Please close the outer face of a mower's wheel, so that grass doesn't pack into it. Styling wants a five-armed star that reads as a spoked wheel, but no openings.

Heights are from the wheel's middle plane, outward. The rim's edge is at 27 mm. Inside the rim runs a groove of 101.5 mm radius, from 17 to 22.4 mm. Above it a small ridge narrows the rim to 101.0 mm, up to 24 mm, and beyond that the mouth widens to 101.6 mm. The web lies at 7 mm. In the centre a screw head on a 22 mm washer reaches 15 mm.

The cover comes off by hand tool when the wheel is changed, and must survive brushing along walls and hedges. Strong sun, 60,000 a year.

Sun and knocks point to ASA, coloured through, and the quantity to injection moulding. Fastening is part of the moulding: a bead of 101.4 mm radius snaps under the rim's 101.0 mm ridge. Pushing it past strains the plastic by 0.4/101, or 0.4 percent, which it takes again and again.

The cover must also come off by hand tool. With square faces bead and ridge would lock, and a plain edge would give a screwdriver nothing to lift. So the bead's upper side slopes at 45 degrees, from 101.4 mm radius at 21.8 mm to 100.9 mm at 22.3 mm. Between two arms of the star the edge has a lug 15 mm long that reaches out to 103 mm radius. Its underside is at 28.2 mm, so that a blade 1 mm thick fits between it and the rim's edge. Its top is at 30 mm, no higher than the centre, and slopes off at 45 degrees at both ends and toward the centre, so that twigs and walls slide over it. Below the lug the edge's bevel is left out, and the bead over 21 mm: the wall runs straight from 100.5 mm radius at 17 mm to 100.7 mm at 28.2 mm, so that it carries the lug and the mould still opens.

Another gap in the bead, a flat 21 mm long, holds the gate. Once the cover is in, a scar up to 0.6 mm high in the middle of the flat doesn't touch the rim.

The face is a shallow cone about 2.4 mm thick, from 27 mm at the edge to 30 mm in the centre, which clears the screw head by more than 12 mm. The star lies on it in flat facets. Each of its five arms has a closed hollow down to 17 mm with a raised spoke in it: depth like a spoked wheel, without a hole. The spokes are cored from behind to keep the walls even.

The model, in FreeCAD:

```python
"""Wheel cover. A shallow cone with a faceted star on it; each of the star's five arms has a hollow, with a spoke standing in it."""

import math
import FreeCAD as App
import Part
from FreeCAD import Vector

TYRE_W = 54
RIM_R = 104
SPOKES = 5
Z = Vector(0, 0, 1)


def polar(d, count, start=0, x=0, y=0):
    """Points evenly spaced on a circle."""
    turns = [math.radians(start + 360 * k / count) for k in range(count)]
    return [(x + d / 2 * math.cos(a), y + d / 2 * math.sin(a)) for a in turns]


def grown(points, by):
    """A polygon with each side moved outward."""
    way = by * math.copysign(1, sum(a[0] * b[1] - a[1] * b[0] for a, b in zip(points, [*points[1:], points[0]])))
    out = []
    for a, p, b in zip([points[-1], *points], points, [*points[1:], points[0]]):
        u, v = (Vector(*p) - Vector(*a)).normalize(), (Vector(*b) - Vector(*p)).normalize()
        out.append((p[0] + way * (u.y + v.y) / (1 + u.dot(v)), p[1] - way * (u.x + v.x) / (1 + u.dot(v))))
    return out


def tapered_block(x0, x1, width, z0, z1, draft):
    """A block centred on the x axis, its four sides leaning in by the draft on the way up."""
    by, w = (z1 - z0) * math.tan(math.radians(draft)), width / 2
    wedge = Part.makeWedge(x0, z0, -w, by - w, x0 + by, x1, z1, w, w - by, x1 - by)
    return wedge.rotated(Vector(0, 0, 0), Vector(1, 0, 0), 90)


def edges_at(shape, z):
    """The edges that lie level at a height."""
    return [edge for edge in shape.Edges if all(abs(v.Z - z) < 1e-3 for v in edge.Vertexes)]


def new_edges(whole, parts):
    """The edges of a fused shape along which its parts meet."""
    old = Part.makeCompound([edge for part in parts for edge in part.Edges])
    middle = lambda edge: Part.Vertex(edge.valueAt((edge.FirstParameter + edge.LastParameter) / 2))
    return [edge for edge in whole.Edges if middle(edge).distToShape(old)[0] > 1e-3]


def rounded(solid, z, r):
    """A solid with its edges at one height rounded: the floor of a hollow, or the outside behind it."""
    return solid.makeFillet(r, edges_at(solid, z))


def blend(wall, solids, r):
    """A wall with ribs, bosses or other walls on it, and the corners in which they meet it rounded."""
    whole = wall.fuse(solids)
    return whole.makeFillet(r, new_edges(whole, [wall, *solids]))


def turned(profile, bends=None):
    """A profile of (radius, height) revolved about the z axis; bends gives some of its corners a radius."""
    bends = bends or {}
    edges, ends = [], []
    for before, corner, after in zip([profile[-1], *profile], profile, [*profile[1:], profile[0]]):
        a, p, b = [Vector(x, 0, z) for x, z in (before, corner, after)]
        if corner in bends:
            r = bends[corner]
            u, v = (a - p).normalize(), (b - p).normalize()
            half, inward = u.getAngle(v) / 2, (u + v).normalize()
            start, end = p + u * (r / math.tan(half)), p + v * (r / math.tan(half))
            edges.append(Part.Arc(start, p + inward * (r / math.sin(half) - r), end).toShape())
            ends.append((start, end))
        else:
            ends.append((p, p))
    for (_, a), (b, _) in zip(ends, [*ends[1:], ends[0]]):
        edges.append(Part.makeLine(a, b))
    face = Part.Face(Part.Wire(Part.sortEdges(edges)[0]))
    # the seam lies between two arms, at the lug
    return face.revolve(Vector(0, 0, 0), Z, 360).rotated(Vector(0, 0, 0), Z, 360 / SPOKES)


def faceted(levels):
    """A solid of straight facets between outlines, each given with its height."""
    return Part.makeLoft([Part.makePolygon([Vector(x, y, z) for x, y in points], True) for points, z in levels], True, True)


def kite(*points):
    return [*points, *((x, -y) for x, y in points[::-1])]


def star(tip, valley):
    corners = [polar(2 * at, SPOKES, 180 + turn) for at, turn in ((tip, -12), (tip, 12), (valley, 180 / SPOKES))]
    return [p for points in zip(*corners) for p in points]


def round_wheel(solid):
    return [solid.rotated(Vector(0, 0, 0), Z, 180 + 360 * k / SPOKES) for k in range(SPOKES)]


h, r, floor = TYRE_W / 2, RIM_R - 3.1, 17
mouth, bottom = kite((17, 4.5), (60, 28), (96, 15)), kite((20, 3.5), (60, 10), (86, 7.5))
foot, crest = kite((22, 2.2), (58, 7.5), (83, 5)), kite((25, 1), (58, 2.4), (80, 1.6))

cover = turned([(0, h + 3), (10, h + 3), (10.4, h + 2.3), (11.4, h + 2.3), (11.8, h + 3), (r - 1.1, h), (r - 0.1, h - 1), (r, 22.3), (r + 0.5, 21.8), (r + 0.5, 20.5),
                (r - 0.2, floor),
                (r - 1.8, floor), (r - 2.1, h - 2.2), (12, h + 0.6), (0, h + 0.6)], bends={(r - 2.1, h - 2.2): 0.6})
facets = faceted([(star(r - 2, r - 2), h - 0.4), (star(88, 68), h + 1.8)])
cover = cover.fuse(facets.cut(Part.makeCylinder(50, 2, Vector(0, 0, h - 1)))).removeSplitter()

back = faceted([(grown(bottom, 1.3), floor - 2), (grown(mouth, 0.7), h + 1.9)])
back = back.common(turned([(0, 10), (r - 3, 10), (r - 3, h - 1), (0, h + 2.2)]))
backs = round_wheel(back)
whole = cover.fuse(backs).removeSplitter()
cover = whole.makeFillet(0.6, [edge for edge in new_edges(whole, [cover, *backs]) if edge.CenterOfMass.z < h + 0.7])

cover = cover.cut(round_wheel(rounded(faceted([(bottom, floor), (mouth, h + 4)]), floor, 0.8)))
base = Part.Face(Part.makePolygon([Vector(x, y, floor - 1) for x, y in bottom], True)).extrude(Vector(0, 0, 1))
cover = cover.fuse(round_wheel(blend(base, [faceted([(foot, floor - 0.5), (crest, floor + 5)])], 0.6))).removeSplitter()
core = faceted([(kite((34, 2), (58, 5.6), (80, 3.6)), floor - 2.5), (kite((36, 0.7), (58, 1.4), (78, 0.8)), floor + 2.8)])
cover = cover.cut(round_wheel(rounded(core, floor + 2.8, 0.8)))

# a gap in the bead keeps the gate's scar off the rim
cover = cover.cut(Part.makeBox(1.05, 40, h - floor, Vector(r - 0.05, -20, floor)))

# a lug for a screwdriver, between two arms; below it the bead is left out, so that the mould's lower half can form its underside
between_arms = 360 / SPOKES
lean = math.tan(math.radians(1))
lug = tapered_block(r - 5.4, r + 5.6, 20.4, h - 1.5, h + 3, 45).rotated(Vector(0, 0, 0), Z, between_arms)
lug = lug.common(Part.makeCone(r + 2.15, r + 2.15 - 6 * lean, 6, Vector(0, 0, h - 2)))
cover = cover.fuse(lug).removeSplitter()
gap = tapered_block(r - 3, r + 6, 22, floor - 1, h + 1.2, 3.5).rotated(Vector(0, 0, 0), Z, between_arms)
depth = h + 2 - (floor - 2)
gap = gap.cut(Part.makeCone(r - 0.15 - depth * lean, r - 0.15, depth, Vector(0, 0, floor - 2)))
cover = cover.cut(gap)

result = cover.removeSplitter()
Part.show(result)
```
